Design the propeller that turns counter-clockwise, seen from above, on a small guarded quadcopter. Each craft has two, so 6,000 a year are needed.
- It hangs under a motor. Datum: the motor's flat lower face, 14.2 mm across.
- A 1.5 mm shaft stands 3.8 mm down from that face and centres the propeller.
- Two M2 holes, 2.5 mm either side of the shaft, are tapped 2.6 mm deep. The screws are M2 x 6, fitted from below.
- It blows downward with 1.4 N at up to 40,000 rpm.
- It runs in a ring 58 mm across at its narrowest, from 0.5 mm above the datum to 5.1 mm below it. At least 0.75 mm of gap is wanted at rest.
- A battery lies 8.1 mm below the datum.
- It must survive rubbing the ring, in dry air up to 40 C.

Thin blades that may rub a ring want a tough plastic that flows well. I mould them in PA6, which fills a thinner blade than polycarbonate. The diameter is 56 mm, which leaves 1 mm to the ring.

There are three blades, set at 15 to 20 degrees. They thin from 2.4 mm inside the hub to about 0.65 mm at the tip, and the trailing edge never falls below 0.55 mm, so that it fills. At 40,000 rpm a blade of about 0.18 g, centred 14 mm out, pulls with 44 N. Over some 10 mm² at the root that is about 4 MPa. Bending adds to it; I estimate 17 MPa in all, still to be tested.

The hub is 4 mm high, so the screws enter the motor by 2 mm and stop short of the 2.6 mm depth. A small countersink leads the shaft in. Seen along the axis the blades do not overlap, so a two-part tool releases them.

The part in FreeCAD (millimetres):

```python
"""Propeller CCW. hand 1 turns counter-clockwise seen from above, -1 clockwise; both blow downward."""

import math
import FreeCAD as App
import Part
from FreeCAD import Vector

M2_CLEAR = 2.2
DRAFT = 1
SHAFT_D = 1.5
PROP_BOLT_R = 2.5
PROP_R, BLADES = 28, 3
HUB_R, HUB_H = 4.6, 4
EDGE_T = 0.55  # the thinnest trailing edge that fills
CAMBER = 0.05  # rise of the mean line per chord
AEROFOIL = [(0, 0), (0.35, 0.55), (0.7, 1), (0.88, 0.65), (0.96, 0)]  # share of the chord from the trailing edge, and of the swell
BLADE = [(3, (-2.4, -2.8), (2.9, -1.3), 2.4), (7, (-0.6, -3.5), (7.2, -0.7), 1.5), (12, (0, -3.65), (9.1, -0.4), 1.1),
         (17, (-0.3, -3.65), (8.4, -0.5), 0.9), (22, (-1.2, -3.5), (6, -0.9), 0.75), (28.5, (-2.6, -2.9), (2.8, -1.4), 0.65)]


def slope(height):
    return height * math.tan(math.radians(DRAFT))


def mean_line(row, hand, share):
    """A point of one blade section's mean line, from 0 at the trailing edge to 1 at the nose."""
    a, b = [Vector(row[0], hand * y, z) for y, z in row[1:3]]
    return a + (b - a) * share + Vector(0, 0, 4 * share * (1 - share) * CAMBER * (b - a).Length)


hand = 1

sections = []
for row in BLADE:
    chord = (mean_line(row, hand, 1) - mean_line(row, hand, 0)).normalize()
    across = Vector(0, -chord.z, chord.y)
    edge = max(EDGE_T, row[3] / 2)
    upper, lower = [[mean_line(row, hand, share) + across * (side * (edge + swell * (row[3] - edge))) for share, swell in AEROFOIL]
                    for side in (0.5, -0.5)]
    curve = Part.BSplineCurve()
    curve.interpolate([*upper, mean_line(row, hand, 1), *lower[::-1]])
    sections.append(Part.Wire([curve.toShape(), Part.makeLine(lower[0], upper[0])]))

# the half turn keeps the cylinder's seam off the blade tip
disc = Part.makeCylinder(PROP_R, 4 * HUB_H, Vector(0, 0, -2 * HUB_H)).rotated(Vector(0, 0, 0), Vector(0, 0, 1), 180)
blade = Part.makeLoft(sections, True, False, False, 8).common(disc)

propeller = Part.makeCone(HUB_R + slope(HUB_H), HUB_R, HUB_H, Vector(0, 0, -HUB_H))
for i in range(BLADES):
    propeller = propeller.fuse(blade.rotated(Vector(0, 0, 0), Vector(0, 0, 1), i * 360 / BLADES))

# centres on the shaft; the two screws hold and drive
sink = 0.25 / math.tan(math.radians(82 / 2))
propeller = propeller.cut(Part.makeCylinder(SHAFT_D / 2, HUB_H, Vector(0, 0, -HUB_H)))
propeller = propeller.cut(Part.makeCone(SHAFT_D / 2, (SHAFT_D + 0.5) / 2, sink, Vector(0, 0, -sink)))
for y in (-PROP_BOLT_R, PROP_BOLT_R):
    propeller = propeller.cut(Part.makeCylinder(M2_CLEAR / 2, HUB_H, Vector(0, y, -HUB_H)))

result = propeller
Part.show(result)
```
